- Purpose: joins the end of a square cross tube to an upright side plate in a drone's undercarriage and battery rack.
- Datum: the tube's axis, at the middle of the joint.
- Tube: 30 mm square with a 1 mm wall and 4.5 mm corner radii. It ends 11 or 17 mm beyond the datum.
- Plate: 3 mm thick, parallel to the tube, its near face 23 mm from the axis. It has four 3.4 mm holes, 14 mm apart along the tube and 38 mm apart across it, centred on the datum.
- Worst landing: 1.3 kN along the tube and 540 N across it. The plate brings both in 50 mm outboard of the datum.
- Rain and vibration.
- Eight per aircraft, 480 a year.

Because the tube's wall is too thin to thread, the block grips it all round and offers its own metal to the plate's screws. It is milled from 6061-T6 plate and anodised.

The bore is 30.4 mm square, which leaves a 0.2 mm glue line; one mouth has a 0.6 mm lead-in. At 22 mm long it bonds about 2,500 mm², so 1.3 kN alone gives 0.5 MPa. The loads also have levers of 50 mm along the tube and 24.5 mm from its axis to the middle of the plate; with these the worst corner of the glue sees about 3 MPa in shear, and a structural epoxy holds 15 MPa or more.

Toward the plate the foot is 46 mm high and 11 mm thick. It takes four M3 threads 8 mm deep, with 3.6 mm of metal between thread and bore. The direct loads and the 27 N m of offset put about 0.7 kN of shear on the worst screw.

Away from the plate nothing is fastened, so the block narrows to a 36 mm ring with 2.8 mm walls. The inside corners have a 4.2 mm radius, for a cutter of up to 8 mm.

The part in CadQuery (millimetres):

```python
"""Tube block. The cross tube's axis is z, and the plate lies toward -x."""

import cadquery as cq

BOND = 0.2
LEAD_IN = 0.6
SCREW, PITCH = 3, 0.5
SCREW_DEPTH = 8
BLOCK, FOOT_T, RING = 46, 11, 36
TUBE = 30
TUBE_CORNER = 4.5
TUBE_BLOCK_L = 22
TUBE_SCREWS = (14, 38)

foot, edge, ring = FOOT_T - BLOCK / 2, BLOCK / 2, RING / 2


def tube_section(grow=0.0):
    """The cross tube over the length of the block, grown by grow all round."""
    size = TUBE + 2 * grow
    return cq.Workplane("XY").box(size, size, TUBE_BLOCK_L).edges("|Z").fillet(TUBE_CORNER + grow)


base = (
    cq.Workplane("XY")
    .box(FOOT_T, BLOCK, TUBE_BLOCK_L)
    .edges("|Z")
    .fillet(0.5)
    .translate(((foot - edge) / 2, 0, 0))
)
body = (
    cq.Workplane("XY")
    .box(ring - foot, RING, TUBE_BLOCK_L)
    .edges("|Z and >X")
    .fillet(0.5)
    .translate(((foot + ring) / 2, 0, 0))
)
block = base.union(body)

# The inside corners of the outline
for y in (-ring, ring):
    block = block.edges(cq.selectors.NearestToPointSelector((foot, y, 0))).fillet(4.2)

# The socket, with a chamfer round its mouth
reach = TUBE / 2 + 1
block = (
    block.cut(tube_section(BOND))
    .faces(">Z")
    .edges(cq.selectors.BoxSelector((-reach, -reach, 0), (reach, reach, TUBE_BLOCK_L)))
    .chamfer(LEAD_IN)
)

# Blind tapped holes, with the tap drill going two pitches deeper
screws = cq.Workplane("YZ", origin=(-BLOCK / 2, 0, 0)).rarray(TUBE_SCREWS[1], TUBE_SCREWS[0], 2, 2)
threads = screws.circle(SCREW / 2).extrude(SCREW_DEPTH)
drilled = screws.circle((SCREW - PITCH) / 2).extrude(SCREW_DEPTH + 2 * PITCH, combine=False)

result = block.cut(threads).cut(drilled)
```
